A loose double gear is needed for the slow end of a toy-sized gearbox. It turns on a fixed 2 mm steel pin, 12 mm from the parallel wheel axis, and heights are taken from the housing's joint. On the wheel axis, a nylon pinion with 16 teeth (module 0.5, 20°, shift +0.15) spans heights 1.1 to 5.2 and drives it at 2:1. Above that, a nylon gear with 30 teeth (module 0.6, 25°, shift −0.2) spans 5.65 to 7.9 and is driven at 3:1. A hub on the pin supports the part at 3.35, and the housing's ceiling is at 8.2. At stall it passes 27 N mm; it normally turns at up to 450 rpm, in a little grease. The yearly number is 10,000.

The centre distance and ratios fix the teeth: 32 of module 0.5 below and 10 of module 0.6 above. Both mates are nylon, so this gear is acetal, moulded in one piece.

The large wheel is 1.5 mm thick, from 3.45 to 4.95. It has to pass under the 30-tooth gear, and 0.7 mm remains between them for float and tilt. The pinion carries on to 7.9 and so covers that gear's full width. At stall its teeth carry 27 / 3 = 9 N, about 2.7 times the wheel's 3.4 N, which is why the coarser module sits here. The pinion's shift of +0.2 thickens its roots and leaves 1.2 mm of wall round the bore.

A 4.4 mm hub ends at 8.1 and runs against the ceiling with 0.1 mm of play. The bore has 0.15 mm of play and chamfered ends. The gate is sunk into a dimple in the underside, outside the supporting hub.

CAD program (CadQuery, mm):

```python
"""Second gear. Compound gear, loose on the front pin."""

import math
import cadquery as cq

CASE_HALF = 9.4
CASE_WALL = 1.2
CASE_ROOM = CASE_HALF - CASE_WALL
PIN_D = 2
PIN_BOSS = 4.4
PIN_PLAY = 0.15
THRUST = 0.1
LEAD_IN = 0.3
MODULE, PRESSURE, LAST_MODULE, LAST_PRESSURE = 0.5, 20, 0.6, 25  # the last mesh has stouter teeth: 18 MPa at the wheel's roots when it stalls
DEDENDUM, ROOT_ROUND, THINNING = 1.35, 0.35, 0.07  # the first two in modules
Z_MOTOR = 9
Z_SMALL = 12
Z_LARGE = 36
Z_MID_PINION = 16
Z_MID_WHEEL = 32
Z_LAST_PINION = 10
Z_OUTPUT = 30
TEETH = {  # module, pressure angle, shift, addendum; long teeth stay in mesh with the bores' play
    Z_MOTOR: (MODULE, PRESSURE, 0.3, 0.9),
    Z_SMALL: (MODULE, PRESSURE, 0.3, 1), Z_LARGE: (MODULE, PRESSURE, -0.3, 1.1),
    Z_MID_PINION: (MODULE, PRESSURE, 0.15, 1), Z_MID_WHEEL: (MODULE, PRESSURE, -0.15, 1.1),
    Z_LAST_PINION: (LAST_MODULE, LAST_PRESSURE, 0.2, 0.95), Z_OUTPUT: (LAST_MODULE, LAST_PRESSURE, -0.2, 1.05)}
SECOND_LEVELS = (3.45, 4.95, 7.9)
THRUST_TOP = CASE_ROOM - THRUST
DIMPLE_D, DIMPLE_DEPTH, GATE_D, GATE_STUB = 3.2, 0.4, 1.8, 0.3  # each gear's gate is sunk, so that its stub stays under the face
GATE_AT = {"crown": 3.8, "first": 5.5, "second": 3.8, "output": 6}  # from the axis, clear of thrust faces and teeth


def polar(radius, degrees):
    return radius * math.cos(math.radians(degrees)), radius * math.sin(math.radians(degrees))


def tip_radius(teeth):
    module, _, shift, addendum = TEETH[teeth]
    return module * (teeth / 2 + addendum + shift)


def gear_outline(teeth, z):
    """Involute teeth with round roots at level z, the first one on +x."""
    module, degrees, shift, _ = TEETH[teeth]
    pressure, pitch = math.radians(degrees), module * teeth / 2
    base, root, tip = pitch * math.cos(pressure), pitch - module * (DEDENDUM - shift), tip_radius(teeth)
    involute = lambda a: math.tan(a) - a
    thick = module * (math.pi / 2 + 2 * shift * math.tan(pressure)) - THINNING
    half = lambda r: math.degrees(thick / (2 * pitch) + involute(pressure) - involute(math.acos(min(1, base / r))))
    heel = root + ROOT_ROUND * module
    foot = max(base, heel)
    middle, step = (foot + tip) / 2, 360 / teeth
    outline = cq.Workplane("XY", origin=(0, 0, z)).moveTo(*polar(heel, -half(foot)))
    for k in range(teeth):
        turn = k * step
        if heel < foot:
            outline = outline.lineTo(*polar(foot, turn - half(foot)))
        outline = (
            outline
            .threePointArc(polar(middle, turn - half(middle)), polar(tip, turn - half(tip)))
            .lineTo(*polar(tip, turn + half(tip)))
            .threePointArc(polar(middle, turn + half(middle)), polar(foot, turn + half(foot)))
        )
        if heel < foot:
            outline = outline.lineTo(*polar(heel, turn + half(foot)))
        outline = outline.threePointArc(polar(root, turn + step / 2), polar(heel, turn + step - half(foot)))
    return outline.close()


def pin_bore(low, high, pin):
    """A running bore with a chamfer at each end."""
    r, edge = (pin + PIN_PLAY) / 2, LEAD_IN / 2
    return (
        cq.Workplane("XZ")
        .polyline([(0, low), (r + edge, low), (r, low + edge), (r, high - edge), (r + edge, high), (0, high)])
        .close()
        .revolve(360, (0, 0, 0), (0, 1, 0))
    )


def gate_dimple(gear, z):
    """The hollow round the gate's stub in a gear's underside, at level z."""
    stub_end = DIMPLE_DEPTH - GATE_STUB
    return (
        cq.Workplane("XZ", origin=(GATE_AT[gear], 0, z))
        .polyline([
            (0, 0), (DIMPLE_D / 2, 0), (DIMPLE_D / 2 - DIMPLE_DEPTH / 2, DIMPLE_DEPTH),
            (GATE_D / 2, DIMPLE_DEPTH), (GATE_D / 2, stub_end), (0, stub_end)])
        .close()
        .revolve(360, (0, 0, 0), (0, 1, 0))
    )


low, step, high = SECOND_LEVELS
wheel = gear_outline(Z_MID_WHEEL, low).extrude(step - low)
pinion = gear_outline(Z_LAST_PINION, step).extrude(high - step)
boss = cq.Workplane("XY", origin=(0, 0, high)).circle(PIN_BOSS / 2).extrude(THRUST_TOP - high)

result = (
    wheel
    .union(pinion)
    .union(boss)
    .cut(pin_bore(low, THRUST_TOP, PIN_D))
    .cut(gate_dimple("second", low))
)
```
